One long chain drives a row of conveyor rollers by running level beneath their small sprockets. Without support it would sag out of mesh, so it needs something to slide on. The chain is 08B, 17 mm wide over its pins, and passes at 0.4 m/s. Its middle runs 11 mm from the inner face of the table's side frame, and its lower edge 26.4 mm below the rollers' axes.

At each end it turns down round an idler with a tip radius of 33 mm. The idlers' centres are 815 mm apart and 51 mm below the rollers' axes. On its way back the chain rises over two guide rollers near the middle, where its upper edge lies 46 mm below the rollers' axes. The sprockets press the chain down with up to 550 N in all, shared by 14 rollers. The frame can be slotted for screws from outside. Temperatures run from 5 to 35 °C, with plenty of dust; 20 a year.

About 40 N under each roller is a light load, so the choice turns on sliding without grease in dust. Acetal does that, and a plain bar needs only a saw and a drilling jig.

The bar is 20 mm wide, so it lies against the frame and carries the full width of the chain, which spans 2.5 to 19.5 mm from the wall. Its 15 mm height leaves room for a row of screws below the running face, and keeps its underside about 4.5 mm above the returning chain. The top sits 0.1 mm under the chain. At 745 mm long, it ends 35 mm short of each idler's centre and clears the teeth by about 3 mm.

Five 3.2 mm pilot holes, 175 mm apart, take tapping screws from outside the frame. Over the 700 mm between the outer ones the plastic grows 1.2 mm in 15 °C, so the screws pass through slots in the frame and the bar stays straight.

The model, in CadQuery:

```python
"""Infeed wear strip, lying along X.

Its back is on y = 0, the frame's inner face, and it reaches toward -Y; z = 0 is its mid-height, 34 below the rollers' axes.
X keeps the machine's ordinates, so the bar's middle lies at x = -1275.
"""

import cadquery as cq

GUIDE_PILOT = 3.2
TABLE_IN = -1737
TABLE_SEAM = -812.5
ROLL_PITCH, CROSS_PITCH, COMB_PITCH = 55, 70, 61
ROLL_STEPS = [ROLL_PITCH] * 5 + [CROSS_PITCH, ROLL_PITCH] * 3 + [ROLL_PITCH] * 10 + [COMB_PITCH, ROLL_PITCH] * 10 + [ROLL_PITCH] * 4
ROLL_X = [-1710 + sum(ROLL_STEPS[:i]) for i in range(len(ROLL_STEPS) + 1)]
STRIP_SCREWS = (5, 175)
WEAR_STRIP = (20, 15)
WEAR_STRIP_SHORT = 35

xs = [x for x in ROLL_X if TABLE_IN < x < TABLE_SEAM]
left, right = xs[0] + ROLL_PITCH / 2, xs[-1] - ROLL_PITCH / 2
count, spacing = STRIP_SCREWS

result = (
    cq.Workplane("XZ", origin=((left + right) / 2, 0, 0))
    .rect(right - left - 2 * WEAR_STRIP_SHORT, WEAR_STRIP[1])
    .rarray(spacing, 1, count, 1)
    .circle(GUIDE_PILOT / 2)
    .extrude(WEAR_STRIP[0])
)
```
